- Centres a robot gripper's coupling on the wrist, so that the bolts only clamp.
- Datum: the coupling's flat wrist face, Z toward the robot.
- Above it: the robot's recess, 20 H7, at least 3 mm deep. Other robots have 25 or 31.5 H7, and a ring for each should fit the same coupling.
- Below it: a 10 mm bore through a 3 mm web, with M2 threads at Y +7 and Y -7. Nothing may stick out beneath the web.
- The bolts carry the load; this piece only locates.
- It is swapped by hand when the gripper moves to another robot.
- 200 a year of the 20 mm size.

Two diameters have to be concentric, so both are turned in one chucking from 6061-T6. The rim is 19.98 mm, 0.02 mm under the recess, and stands 2 mm high with a 0.4 mm chamfer to lead it in. The stem is 9.95 mm and 3 mm long, so it ends level with the web's underside.

Two countersunk M2 screws hold the ring. Their heads sink flush into the 2 mm rim and cannot touch the robot's recess. At 7 mm from the axis the 2.4 mm holes clear the stem, and the heads stay 0.75 mm inside the rim. A 5 mm screw passes 2 mm of rim and 3 mm of web and ends flush. For the larger recesses only the rim's diameter changes; stem and screws stay as they are.

The model, in CadQuery:

```python
"""Centring spigot."""

import cadquery as cq

EDGE = 0.3  # usual edge break and lead-in
CLEAR = {2: 2.4, 3: 3.4, 4: 4.5, 5: 5.5, 6: 6.6}  # clearance holes by thread
PILOT_PLAY = 0.05  # comes off a turned pilot's diameter, and off each side of a milled one
COUPLING_CHAMFER = 0.4
SPIGOT_SIZES = (20, 25, 31.5)  # for the H7 recesses of ISO 9409-1-31.5-4-M5, ISO 9409-1-40-4-M6 and ISO 9409-1-50-4-M6
SPIGOT_D = SPIGOT_SIZES[0]  # the one that is fitted
SPIGOT_PLAY = 0.02
SPIGOT_H = 2
SPIGOT_BORE = 6.6
SPIGOT_STEM_D = 10
SPIGOT_STEM_L = 3
SPIGOT_SCREW = 2
SPIGOT_SCREW_Y = 7
SINK_RATIO = 2.24  # head of an ISO 10642 screw over its thread
SPIGOT_SPOTS = [(0, SPIGOT_SCREW_Y), (0, -SPIGOT_SCREW_Y)]


def turned(profile):
    """A solid of revolution about z from (radius, z) corners."""
    return cq.Workplane("XZ").polyline(profile).close().revolve(360, (0, 0, 0), (0, 1, 0))


size = SPIGOT_D

rim, stem, bore, c = (size - SPIGOT_PLAY) / 2, (SPIGOT_STEM_D - PILOT_PLAY) / 2, SPIGOT_BORE / 2, COUPLING_CHAMFER
spigot = (
    turned([(bore, -SPIGOT_STEM_L), (stem - EDGE, -SPIGOT_STEM_L), (stem, EDGE - SPIGOT_STEM_L), (stem, 0), (rim, 0),
            (rim, SPIGOT_H - c), (rim - c, SPIGOT_H), (bore + EDGE, SPIGOT_H), (bore, SPIGOT_H - EDGE)])
    .copyWorkplane(cq.Workplane("XY", origin=(0, 0, SPIGOT_H)))
    .pushPoints(SPIGOT_SPOTS)
    .cskHole(CLEAR[SPIGOT_SCREW], SINK_RATIO * SPIGOT_SCREW, 90)
)

result = spigot
```
